We need the body of a clear, single-use plate for six cell cultures viewed from below. Datum: base centre, Z 0 on the bench.

- Base: 127.76 × 85.48 mm, corners R1.6 to R4.8.
- Wells: 3 × 2 at 39.12 mm pitch, each with 8 cm² of flat floor and 15 mL or more; cells at most 3 mm up, windows off the bench.
- Lid: pads rest on the outer edge at Z 20.4. Skirt inside 124.6 × 82.6 mm at Z 12.8, drafted 1°, +X corners cut 6.3 mm at 45°. Rings, 39.1 mm mean diameter and about 0.6 mm thick, hang to Z 19.8 round the wells.
- Stacking: a ridge 124.26 × 81.98 × 0.8 mm enters the base.
- Loads: 7.5 N on the top edge, 26 N pinch at mid-length and Z 5, 10 N on a floor.
- 37 °C, humid; one gamma dose; 1,000,000 a year.

The windows decide most of this part. Medical polystyrene is clear and bears gamma rays, and injection moulding controls the floor thickness at this volume.

The lid's rings limit the wells: a 34.8 mm bore, widening to 35.4 mm, leaves a 1 mm rim and about 0.54 mm to the ring. A depth of 18 mm gives 17.4 mL and puts the cells at 2.4 mm.

Two pockets between the wells have floors level with the wells', so one central gate feeds all six windows through a 1.3 mm sheet. The sheet hangs 1.1 mm above the bench.

Short ribs tie the outer wall to the cups; one stands just above the centre of each gripper pad. The upper wall, 124 × 82 mm at the shoulder with 6 mm cut corners, leaves the skirt 0.36 mm a side and 0.27 mm at the cuts. The 1.5 mm flange leaves the stacking ridge 0.25 mm a side.

CAD program (build123d, mm):

```python
"""Plate."""

from math import radians, sqrt, tan
from build123d import *

WALL = 1.2
DRAFT, RIB_DRAFT = 1, 0.5
SLOPE, RIB_SLOPE = tan(radians(DRAFT)), tan(radians(RIB_DRAFT))
EDGE_R, INSIDE_R, ROOT_R = 0.3, 0.5, 0.2
ON_BASE = (Align.CENTER, Align.CENTER, Align.MIN)
BASE_L, BASE_W, CORNER_R = 127.76, 85.48, 1.6  # SBS footprint, for nests, stages and readers
FLANGE_H = 9.5
FLANGE_T = 1.5  # bears a hard pinch, and stands on the lid below it in a stack
BODY_L, BODY_W, BODY_KEY = 124, 82, 6  # SBS top, at the shoulder
HEIGHT, RIM_H, RIM_T = 20.4, 2, 1
DECK_Z = HEIGHT - RIM_H
COLUMNS, ROWS, PITCH = 3, 2, 39.12
WELL_D, CUP_T = 34.8, 1.1  # bore at the floor (9.5 cm2); wall
FLOOR_T = 1.3  # thicker than the walls, so that the floors fill first
WELL_DEPTH = 18  # leaves the floors 1.1 clear of the bench
FLOOR_Z = HEIGHT - WELL_DEPTH
MOUTH_D = WELL_D + 2 * WELL_DEPTH * SLOPE
UNDER_FLOOR, UNDER_SHOULDER, UNDER_DECK = FLOOR_Z - FLOOR_T, FLANGE_H - WALL, DECK_Z - WALL
WEB_T, WEB_R, END_RIB_PITCH = 0.8, 0.6, 20
RIB_L = 10  # from the base's outline into the cup
RIB_T, RIB_Z = 0.6, 6  # at the ribs' lower ends, above the level of 3 mL of medium in a well
DISC_D, DISC_H = 5, 0.2  # blank discs for the wells' numbers
DISC_X, DISC_Y = -15, 36  # from the middle of its well; from the middle of the plate
GRIP_COUNT, GRIP_PITCH, GRIP_DEPTH = 191, 0.635, 0.2  # serrations, 40 to the inch
GRIP_Z = 0.5  # the base's edge stays unbroken below them
DIMPLE_D, DIMPLE_H = 2, 0.6  # sinks the gate's scar, under the middle of the plate


def keyed(length, width, key, inset=0):
    """An outline with both corners of its +X end cut off, drawn in all round by inset."""
    with BuildSketch() as outline:
        Rectangle(length - 2 * inset, width - 2 * inset)
        chamfer(outline.vertices().group_by(Axis.X)[-1], key - inset * (2 - sqrt(2)))
        fillet(outline.vertices(), max(CORNER_R - inset, INSIDE_R))
    return outline.sketch


def facing_down(z):
    return -Plane.XY.offset(z)


def edges_at(part, z):
    return part.edges().filter_by_position(Axis.Z, z - 0.01, z + 0.01)


def wells():
    return GridLocations(PITCH, PITCH, COLUMNS, ROWS)


def pockets():
    return GridLocations(PITCH, PITCH, COLUMNS - 1, ROWS - 1)


def discs():
    return [Pos(DISC_X) * place for place in GridLocations(PITCH, 2 * DISC_Y, COLUMNS, ROWS)]


def web_roots(part):
    """The upright edges where the webs meet the cups."""
    return [edge for edge in part.edges() if edge.bounding_box().size.Z > WELL_DEPTH / 2 and edge.geom_type != GeomType.LINE]


rim_r, foot_r = MOUTH_D / 2 + RIM_T, WELL_D / 2 + CUP_T

with BuildPart() as rib:
    with BuildSketch(Plane.XZ):
        with Locations((0, (RIB_Z + DECK_Z) / 2)):
            Trapezoid(RIB_T + 2 * (DECK_Z - RIB_Z) * RIB_SLOPE, DECK_Z - RIB_Z, 90 - RIB_DRAFT, rotation=180)
    extrude(amount=RIB_L / 2, both=True)

with BuildPart() as ribs:  # from the cups to the walls
    with GridLocations(PITCH, BASE_W - RIB_L, COLUMNS, 2):
        add(rib.part)
    with GridLocations(BASE_L - RIB_L, PITCH, 2, ROWS), GridLocations(0, END_RIB_PITCH, 1, 2):
        add(rib.part, rotation=(0, 0, 90))

with BuildPart() as hollow:  # the room under the deck, less cups, pockets and ribs
    with BuildSketch():
        RectangleRounded(BASE_L - 2 * FLANGE_T, BASE_W - 2 * FLANGE_T, INSIDE_R)
    extrude(amount=UNDER_SHOULDER, taper=DRAFT)
    with BuildSketch(Plane.XY.offset(UNDER_SHOULDER)):
        add(keyed(BODY_L, BODY_W, BODY_KEY, WALL))
    extrude(amount=UNDER_DECK - UNDER_SHOULDER, taper=DRAFT)
    drop = UNDER_DECK - UNDER_FLOOR
    with Locations((0, 0, UNDER_FLOOR)), wells():
        Cone(foot_r, foot_r + drop * SLOPE, drop, align=ON_BASE, mode=Mode.SUBTRACT)
    with BuildSketch(facing_down(UNDER_DECK)):
        Rectangle((COLUMNS - 1) * PITCH + WEB_T, (ROWS - 1) * PITCH + WEB_T)
    extrude(amount=drop, taper=RIB_DRAFT, mode=Mode.SUBTRACT)
    fillet(web_roots(hollow), WEB_R)
    for z, radius in ((UNDER_FLOOR, 2 * INSIDE_R), (UNDER_SHOULDER, INSIDE_R), (UNDER_DECK, INSIDE_R)):
        fillet(edges_at(hollow, z), radius)
    add(ribs.part, mode=Mode.SUBTRACT)
    fillet([edge for edge in hollow.edges(Select.NEW) if edge.center().Z > RIB_Z + 0.01], ROOT_R)

with BuildPart() as recess:  # the room round the well rims, and two deep pockets between the wells
    with BuildSketch(facing_down(HEIGHT)):
        add(keyed(BODY_L, BODY_W, BODY_KEY, RIM_T + (HEIGHT - FLANGE_H) * SLOPE))
    extrude(amount=RIM_H, taper=DRAFT)
    with BuildSketch(facing_down(DECK_Z)):
        with pockets():
            Rectangle(PITCH - WEB_T, PITCH - WEB_T)
    extrude(amount=DECK_Z - FLOOR_Z, taper=RIB_DRAFT)  # their floors lie level with the wells'
    with Locations((0, 0, FLOOR_Z)), wells():
        Cone(rim_r + WELL_DEPTH * RIB_SLOPE, rim_r, WELL_DEPTH, align=ON_BASE, mode=Mode.SUBTRACT)
    fillet([*web_roots(recess), *edges_at(recess, FLOOR_Z), *edges_at(recess, DECK_Z)], EDGE_R)

with BuildPart() as bore:
    with Locations((0, 0, FLOOR_Z)):
        Cone(WELL_D / 2, MOUTH_D / 2, WELL_DEPTH, align=ON_BASE)
    fillet(edges_at(bore, FLOOR_Z), EDGE_R)

with BuildPart() as groove:  # one serration, leaning with the flange
    with BuildSketch(Plane.XY.offset(GRIP_Z)):
        with Locations((0, BASE_W / 2 - GRIP_Z * SLOPE)):
            RegularPolygon(GRIP_DEPTH, 4)
    extrude(amount=FLANGE_H, dir=(0, -SLOPE, 1))

with BuildPart() as plate:
    # Base flange and keyed upper wall
    with BuildSketch():
        RectangleRounded(BASE_L, BASE_W, CORNER_R)
    extrude(amount=FLANGE_H, taper=DRAFT)
    with BuildSketch(Plane.XY.offset(FLANGE_H)):
        add(keyed(BODY_L, BODY_W, BODY_KEY))
    extrude(amount=HEIGHT - FLANGE_H, taper=DRAFT)
    fillet(edges_at(plate, FLANGE_H), EDGE_R)

    # Underside, deck and wells; then rounded rims
    add([hollow.part, recess.part], mode=Mode.SUBTRACT)
    with wells():
        add(bore.part, mode=Mode.SUBTRACT)
    fillet(edges_at(plate, HEIGHT), EDGE_R)

    # Number discs on the deck, and the dimple at the gate
    with BuildSketch(Plane.XY.offset(DECK_Z)):
        with Locations(discs()):
            Circle(DISC_D / 2)
    extrude(amount=DISC_H, taper=DRAFT)
    with Locations((0, 0, UNDER_FLOOR)):
        Cone(DIMPLE_D / 2, 0, DIMPLE_H, align=ON_BASE, mode=Mode.SUBTRACT)

    # Serrated grips on both long sides
    with PolarLocations(0, 2), GridLocations(GRIP_PITCH, 0, GRIP_COUNT, 1):
        add(groove.part, mode=Mode.SUBTRACT)

result = plate.part
```
